This frame carries a camera's pan joint and drive inside its base. Datum: pan axis and the frame's underside; z up, mm.

- Two ball bearings 40 x 52 x 7 with a 4 mm outer spacer, from z 0 up; a 75 mm clamping ring below, three M3 at radius 33 (90°, 210°, 330°)
- Support: M4 screws from below at (−62, ±48), (36, −49), (57, 18)
- Pinion pin, 5 mm, at (0, 56.58); gear wheel underneath
- Motor, 42 mm square, passing through at (56.3, 56.58) with its plug, 10 mm wide and reaching x 31.3; its plate at z −13.5, M3 at x 46.3 and 70.3, y 31.1 and 82.1
- Housing: M3 at (−62, ±62), (22, ±85), z 3
- Angle reader: M2.5 at (±9.5, −35), z 20.2
- Rubber stop, bore 7, at (0, −65), z 22 to 28
- Leads at (−36, ±62); a spare way at (44, −68)
- Tipping load 18 N m, upright or inverted
- 4,000 a year

So many posts at different heights would mean much milling from plate. At 4,000 a year a die casting in A380 gives them almost free, and only fits, threads and one shallow recess are machined.

The deck is 3 mm thick with six low ribs running out from a hub 59 mm across. The hub leaves 3.5 mm of wall round the 52 mm bore. With bearing centres 11 mm apart, 18 N m presses each with 1.6 kN, or 4.5 MPa over its seat.

A lip at the top stops the upper bearing. Below, the face is relieved by 0.3 mm so that the ring clamps the bearings and not the deck.

Bore and pin hole are cut from below in one clamping, because their 56.58 mm distance sets the gear mesh. The pin gets 7 mm of grip in a raised boss.

Posts hang down to the motor plate and rise to reader and stop, all drafted. Windows pass motor and leads.

CAD program (build123d, mm):

```python
"""Pan deck. Carries the pan bearings, the pan drive and the base shell. Its underside, z 0 in the brief, lies at z 40 here"""

from math import cos, radians, sin, tan
from build123d import *

def polar(r, *angles):
    return [(r * cos(radians(a)), r * sin(radians(a))) for a in angles]


def pair_x(*points):
    return [(s * x, y) for x, y in points for s in (-1, 1)]


def pair_y(*points):
    return [(x, s * y) for x, y in points for s in (-1, 1)]


CAST_DRAFT = 2
PITCH = {2: 0.4, 2.5: 0.45, 3: 0.5, 4: 0.7, 5: 0.8, 6: 1}  # ISO coarse threads
THIRDS = (90, 210, 330)
DECK_Z, DECK_T, DECK_FRONT = 40, 3, -76
DECK_POSTS = [(-62, -48), (-62, 48), (36, -49), (57, 18)]
SHELL_SCREWS = pair_y((-62, 62), (22, 85))
DECK_WINDOWS = pair_y((-36, 62))  # cable ways
PCB = 1.6
MODULE = 0.7
HELIX = 30
WHEEL_TEETH = 120
PINION_TEETH = 20
WHEEL_R, PINION_R = (n * MODULE / cos(radians(HELIX)) / 2 for n in (WHEEL_TEETH, PINION_TEETH))
MESH = WHEEL_R + PINION_R
BELT_C = 56.3
PIN_D, PIN_GRIP = 5, 7
MOTOR_W = 42
PLATE_Z = 13.5
MOTOR_WAY = MOTOR_W + 1.6  # the frame's window for the motor, at its wide side
PLATE_SCREWS = pair_x((25.5, -14), (25.5, 10))
READER_SCREWS = pair_x((9.5, -35))
READER_RISE = 6.2
PAN_BEARING = (40, 52, 7)
PAN_SPAN = 18
PAN_TOP = 68
RETAINER_SCREWS = polar(33, *THIRDS)
RETAINER_D, RETAINER_NIP = 75, 0.3  # the outer rings stand proud of the deck, by more than their widths stray
PAN_STOP_R, PAN_STOP_Z = 65, 62  # stops the pan at 172 degrees
BUFFER, STOP_PIN_D = (7, 11, 6), 6.6
PAN_READER_Z = PAN_TOP - READER_RISE
PAN_MOTOR = (BELT_C, MESH)
PAN_PLATE_SCREWS = [(PAN_MOTOR[0] - y, PAN_MOTOR[1] + x) for x, y in PLATE_SCREWS]


def rect(x0, x1, y0, y1, r=0):
    with BuildSketch() as sketch:
        with Locations(((x0 + x1) / 2, (y0 + y1) / 2)):
            Rectangle(abs(x1 - x0), abs(y1 - y0))
        if r:
            fillet(sketch.vertices(), r)
    return sketch.sketch


def rects(points, w, h, r=0):
    return Sketch() + [rect(x - w / 2, x + w / 2, y - h / 2, y + h / 2, r) for x, y in points]


def circles(points, d):
    with BuildSketch() as sketch:
        with Locations(*points):
            Circle(d / 2)
    return sketch.sketch


def circle(r, x=0, y=0):
    return circles([(x, y)], 2 * r)


def slots(points, length, w, angle=0):
    with BuildSketch() as sketch:
        with Locations(*points):
            SlotOverall(length, w, rotation=angle)
    return sketch.sketch


def shifted(points, by):
    return [(x + by[0], y + by[1]) for x, y in points]


def prism(outline, z0, z1, draft=0, on=Plane.XY):
    """The outline at z0, drawn to z1; draft narrows it on the way."""
    rise, solids = Vector(0, 0, abs(z1 - z0)), []
    for face in outline.faces():
        face = face if face.normal_at().Z > 0 else -face
        solid = Solid.extrude_taper(face, rise, draft) if draft else Solid.extrude(face, rise)
        solids.append(on.location * Pos(0, 0, z0) * (solid if z1 > z0 else solid.mirror(Plane.XY)))
    return solids


def pad(outline, z0, z1, draft=0, on=Plane.XY):
    add(prism(outline, z0, z1, draft, on))


def pocket(outline, z0, z1, draft=0, on=Plane.XY):
    add(prism(outline, z0, z1, draft, on), mode=Mode.SUBTRACT)


def revolved(profile, on=Plane.XY):
    """A solid of revolution about the plane's normal, from (r, z) corners."""
    section = Face(Wire.make_polygon([(r, 0, z) for r, z in profile]))
    return on.location * Solid.revolve(section, 360, Axis.Z)


def turn(profile, points=((0, 0),), mode=Mode.ADD, on=Plane.XY):
    add([on.location * Pos(x, y) * revolved(profile) for x, y in points], mode=mode)


def bosses(points, d, z0, z1, draft=0, on=Plane.XY, mode=Mode.ADD):
    """Round bosses from their root z0 to their tip z1, d across at the tip."""
    root = d / 2 + abs(z1 - z0) * tan(radians(draft))
    turn([(0, z0), (root, z0), (d / 2, z1), (0, z1)], points, mode, on)


def holes(points, d, z0, z1, draft=0, on=Plane.XY):
    """Holes from their mouth z0 to their end z1, d across at the end."""
    bosses(points, d, z0, z1, draft, on, Mode.SUBTRACT)


def tap_drill(size):
    return size - PITCH[size]


def drill_depth(size, depth):
    return depth + 3 * PITCH[size]


def tapped(points, size, z0, z1, on=Plane.XY):
    """Blind threads from z0 to z1, with the tap drill's run-out and point beyond."""
    way, r = (1 if z1 > z0 else -1), tap_drill(size) / 2
    floor = z0 + way * drill_depth(size, abs(z1 - z0))
    profile = [(0, z0 - way), (size / 2, z0 - way), (size / 2, z1), (r, z1), (r, floor), (0, floor + way * 0.6 * r)]
    turn(profile, points, Mode.SUBTRACT, on)


def round_roots(part, z, way=1, r=0.8):
    """Fillets what rises from the floor at z, toward +z or, with way -1, toward -z."""
    def reach(face):
        size = face.bounding_box()
        return sorted(round(way * (end - z), 2) for end in (size.min.Z, size.max.Z))

    walls = {edge for face in part.faces() if reach(face)[1] > r and reach(face)[0] <= 0 for edge in face.edges()}
    floors = [face for face in part.faces() if reach(face) == [0, 0] and way * face.normal_at().Z > 0]
    fillet([edge for face in floors for edge in face.edges() if edge in walls], r)


ORIGIN = [(0, 0)]
DECK_TOP, DECK_BOSS_Z, HUB_TOP = DECK_Z + DECK_T, DECK_Z + PIN_GRIP, DECK_Z + PAN_SPAN + 2
READER_POST_Z, PAN_PIN = PAN_READER_Z - PCB, (0, MESH)
cast = False

with BuildPart() as deck:
    outline = (circle(93) & rect(DECK_FRONT, 66, -100, 100)) + rect(20, 84, 27, 87.5, 3)
    pad(outline, DECK_Z, DECK_TOP, CAST_DRAFT)
    for angle in (20, 115, 160, 200, 245, 340):  # ribs
        pad(Rot(0, 0, angle) * rect(28, 60, -1.5, 1.5), DECK_TOP, DECK_TOP + 3, 3)
    bosses(ORIGIN, 59, DECK_TOP, HUB_TOP, 1.5)
    round_roots(deck, DECK_TOP)
    bosses(RETAINER_SCREWS, 6.4, DECK_TOP, DECK_BOSS_Z, CAST_DRAFT)
    bosses(DECK_POSTS + [PAN_PIN], 8.4, DECK_TOP, DECK_BOSS_Z, CAST_DRAFT)
    bosses(READER_SCREWS, 5.6, DECK_TOP, READER_POST_Z, 1.5)
    bosses([(0, -PAN_STOP_R)], 8.4, DECK_TOP, PAN_STOP_Z, 1.5)
    bosses([(0, -PAN_STOP_R)], STOP_PIN_D, PAN_STOP_Z, PAN_STOP_Z + BUFFER[2], 1.5)
    bosses(SHELL_SCREWS, 6.4, DECK_Z, DECK_Z - 3, CAST_DRAFT)
    bosses(PAN_PLATE_SCREWS, 6, DECK_Z, DECK_Z - PLATE_Z, 1.5)
    pocket(rects([PAN_MOTOR], MOTOR_WAY, MOTOR_WAY, 3), DECK_TOP, DECK_Z, CAST_DRAFT)
    pocket(rects(shifted([PAN_MOTOR], (-21, 0)), 11.2, 12.2, 1.5), DECK_TOP, DECK_Z, CAST_DRAFT)
    pocket(slots(DECK_WINDOWS, 20.2, 12.2) + slots([(44, -68)], 22.2, 12.2, 30), DECK_TOP, DECK_Z, CAST_DRAFT)
    holes(ORIGIN, 48.5, HUB_TOP, DECK_Z + PAN_SPAN - 1, CAST_DRAFT)
    if cast:
        holes(ORIGIN, PAN_BEARING[1] - 2, DECK_Z, DECK_Z + PAN_SPAN - 0.5, 2.3)
    else:
        face = DECK_Z + RETAINER_NIP
        holes(ORIGIN, RETAINER_D + 1, DECK_Z, face)
        turn([(0, face), (26.5, face), (26, face + 0.5), (26, DECK_Z + PAN_SPAN), (0, DECK_Z + PAN_SPAN)], mode=Mode.SUBTRACT)
        holes([PAN_PIN], PIN_D, DECK_Z, DECK_BOSS_Z)
        holes(RETAINER_SCREWS, 3, DECK_Z, DECK_BOSS_Z)
        holes(DECK_POSTS, 4, DECK_Z, DECK_BOSS_Z)
        holes(SHELL_SCREWS, 3, DECK_Z - 3, DECK_TOP)
        tapped(PAN_PLATE_SCREWS, 3, DECK_Z - PLATE_Z, DECK_Z - PLATE_Z + 6)
        tapped(READER_SCREWS, 2.5, READER_POST_Z, READER_POST_Z - 5)

result = deck.part
```
